The outside handle of a car door pulls a wire; this lever turns that pull into a push on a peg that opens the latch. Datum: the lever's pivot, a fixed 5 mm stud. Angles are counter-clockwise; the lever works clockwise.

- Wire's nipple: 4 mm peg, at rest 30 mm out at 195°.
- Driven peg: 5 mm diameter, 11 mm out at 140°. It must follow for 38°. Another lever can also move the peg clockwise, and this one must then stay at rest.
- Rivet head on the peg's lever, turning with the peg: 5.4 mm diameter, 8.4 mm out at 291° at rest. It stands 0.7 mm up into this lever's room.
- Fixed stop: a 6 mm stud, 18 mm out at 133°, to end the travel at 38°.
- Rest stop: a fixed plastic rib that touches the arm's round end 4.3 mm from the nipple's centre, at 270°.
- Height between the neighbouring levers: 2.1 mm.
- Wire load: up to 50 N in use, 250 N when the handle is wrenched.
- 100,000 pulls, greased; 200,000 levers a year.

All the work lies in one plane and the room is 2.1 mm high, so this is a flat 2 mm blank of 16MnCr5. It is case hardened, because its edge strikes the peg and its bore turns on the stud, then zinc plated and baked.

The arm is 8.6 mm wide. That width makes it meet the stop after exactly 38°: half the arm plus half the stud is 7.3 mm, which at 18 mm out is 24°. With 250 N on the wire the arm bends over the stop, 16.5 mm from the pivot: 250 × 13.5 / 24.6 = 137 MPa.

Beside the arm a shoulder fills the angle toward the peg. Its straight edge stands 0.03 mm behind the peg, so the push starts at once. Nothing lies on the peg's other side, so the peg can run ahead alone. The rivet head that turns with it then stops just short of the arm: 8.4 × sin 58° − 2.7 − 4.3 = 0.12 mm. The shoulder keeps within 15 mm of the pivot and passes inside the stop.

The model, in CadQuery:

```python
"""Outside lever. Its shoulder pushes the peg on the opening lever."""

from math import cos, radians, sin
import cadquery as cq

SHEET = 2
ARM_W = 8.6
PIN_HOLE = 4.2
STUD_D = 5
OUTSIDE_ARM = (30, 195)
PEG_ARM = (11, 140)


def turned(x, y, angle):
    c, s = cos(radians(angle)), sin(radians(angle))
    return x * c - y * s, x * s + y * c


def polar(r, angle):
    return turned(r, 0, angle)


def upright(body, points):
    """The upright edges of a flat part nearest to the (x, y) points."""
    edges = body.edges("|Z")
    return body.newObject(
        [edges.edges(cq.selectors.NearestToPointSelector((*p, SHEET / 2))).val() for p in points]
    )


length, angle = OUTSIDE_ARM

hub = cq.Workplane("XY").circle(10.6 / 2).extrude(SHEET)

arm = (
    cq.Workplane("XY")
    .center(*polar(length / 2, angle))
    .slot2D(length + ARM_W, ARM_W, angle)
    .extrude(SHEET)
)

tip = turned(14.2, STUD_D / 2 + 0.03, PEG_ARM[1])
heel = polar(15, 168)
shoulder = (
    cq.Workplane("XY")
    .polyline([turned(0, STUD_D / 2 + 0.03, PEG_ARM[1]), tip, heel, polar(14.2, angle), (0, -2)])
    .close()
    .extrude(SHEET)
)
shoulder = upright(shoulder, [tip]).fillet(1)
shoulder = upright(shoulder, [heel]).fillet(8)

# A flat steel lever: a hub, an arm and a shoulder.
lever = hub.union(arm).union(shoulder)

# The inside corners all lie on the sides of the arm: two at the hub, two at the shoulder.
inside_corners = [
    turned(3.1, ARM_W / 2, angle),
    turned(3.1, -ARM_W / 2, angle),
    turned(6.1, -ARM_W / 2, angle),
    turned(13.7, -ARM_W / 2, angle),
]
lever = upright(lever, inside_corners).fillet(1.2)

result = (
    lever.faces(">Z")
    .workplane(origin=(0, 0, 0))
    .hole(STUD_D + 0.1)
    .pushPoints([polar(*OUTSIDE_ARM)])
    .hole(PIN_HOLE)
)
```
